In a drone's three-axis camera gimbal this side arm carries the tilt motor, and through it one side of a 0.2 kg camera: 15 N in a hard landing. From the point where the roll and tilt axes cross, with x outward and y to the rear, the camera's side is at x = 31.5 and the motor, 28 mm across and 12 mm long, stands on it with four M2 threads on a 16 mm circle in its outer face; behind, a cross bar 28 mm high ends at x = 32.5 between y 38 and 48, with pilot holes at y 43, z ±9 and a central 6.5 mm duct for the motor's leads. The whole yoke rolls 45° either way under an arm 51 mm above the centre, and 100 are needed a year.

The motor sets the depth. Its outer face is at x = 43.5, so a pocket 11 mm deep and 29.2 mm across takes it with 0.6 mm all round. Behind it, 3 mm of wall carries the four M2 screws, and their heads sink into counterbores.

The arm ends at x = 49. Its upper corner then rises to about 45 mm at full roll, 6 mm below the arm above. The head tapers from 46 to 29 mm across, which keeps it as low as that.

Fifteen newtons at 43 mm is 0.65 N·m at the bar, a small load. The arm is therefore hollowed from the camera's side to 2 mm walls, and the leads run through this pocket and a 6.5 mm duct to the motor. Two thread-forming screws enter the bar through 4 mm of wall.

Sintered PA12, built with the motor's pocket up, gives the taper and ducts without a mould.

The model, in OpenSCAD:

```openscad
// Motor cheek.

$fn = 96;
eps = 0.01;

WALL = 1.6;
CLEAR_M2 = 2.4;
HEAD_ROOM_M2 = 4.4;
HEAD_ROOM_TAPPING = 4.8;
SLIDE_GAP = 0.3;
CAMERA_W = 63;
CHEEK_X = 32.5;
CHEEK_OUT = 49;
CHEEK_D = 46;
YOKE_H = 28;
CHEEK_WALL = 2;
CHEEK_BEVEL = 3;
CHEEK_POCKET_Y = 20;
DRAIN = [37, 4];
DRAIN_D = 2.5;
BAR_Y = 38;
BAR_T = 10;
BAR_SCREW_Z = 9;
DUCT = 6.5;
TILT_GRIP = 3;
CHEEK_GRIP = 4;
SMALL_MOTOR = [28, 12, 16];
SIDES = [-1, 1];

POCKET_Z = YOKE_H / 2 - CHEEK_WALL;
TILT_SEAT = CAMERA_W / 2 + SMALL_MOTOR[1];

// Extrudes a profile from x0 to x1: its own x is y, its own y is z.
module along_x(x0, x1) {
    translate([x0, 0, 0])
        rotate([90, 0, 90])
            linear_extrude(x1 - x0)
                children();
}

// The rectangle from a0 to a1 and from b0 to b1.
module span(a0, a1, b0, b1) {
    translate([a0, b0])
        square([a1 - a0, b1 - b0]);
}

module bar_screws(diameter) {
    for (side = SIDES)
        translate([BAR_Y + BAR_T / 2, side * BAR_SCREW_Z])
            circle(d = diameter);
}

module bolt_circle(diameter, hole, start = 45) {
    for (k = [0:3])
        rotate(start + 90 * k)
            translate([diameter / 2, 0])
                circle(d = hole);
}

// One arm of the yoke with its conical head, hollow toward the camera.
module cheek() {
    back = BAR_Y + BAR_T;
    knee = BAR_Y - 2 * CHEEK_WALL;
    plan = [
        [CHEEK_X, 0],
        [CHEEK_OUT, 0],
        [CHEEK_OUT, knee],
        [CHEEK_OUT - CHEEK_BEVEL, back],
        [CHEEK_X, back]
    ];

    difference() {
        union() {
            translate([0, 0, -YOKE_H / 2])
                linear_extrude(YOKE_H)
                    polygon(plan);
            translate([CHEEK_X, 0, 0])
                rotate([90, 0, 90])
                    cylinder(h = CHEEK_OUT - CHEEK_X, d1 = CHEEK_D, d2 = YOKE_H + 1);
        }
        along_x(CHEEK_X - eps, CHEEK_OUT - CHEEK_WALL)
            offset(r = 2) offset(delta = -2)
                span(CHEEK_POCKET_Y, knee, -POCKET_Z, POCKET_Z);
        along_x(CHEEK_X - eps, TILT_SEAT)
            span(knee - 1, back - WALL, -DUCT / 2, DUCT / 2);
        along_x(CHEEK_X - eps, CHEEK_X + CHEEK_GRIP + eps)
            bar_screws(CLEAR_M2);
        along_x(CHEEK_X + CHEEK_GRIP, CHEEK_OUT + eps)
            bar_screws(HEAD_ROOM_TAPPING);
        translate([DRAIN[0], 0, DRAIN[1]])
            rotate([90, 0, 0])
                cylinder(h = CHEEK_D, d = DRAIN_D);
    }
}

difference() {
    cheek();
    along_x(CHEEK_X - eps, TILT_SEAT) {
        circle(d = SMALL_MOTOR[0] + 4 * SLIDE_GAP);
        span(0, CHEEK_POCKET_Y + 1, -DUCT / 2, DUCT / 2);
    }
    along_x(TILT_SEAT - eps, TILT_SEAT + TILT_GRIP + eps)
        bolt_circle(SMALL_MOTOR[2], CLEAR_M2);
    along_x(TILT_SEAT + TILT_GRIP, CHEEK_OUT + eps)
        bolt_circle(SMALL_MOTOR[2], HEAD_ROOM_M2);
}
```
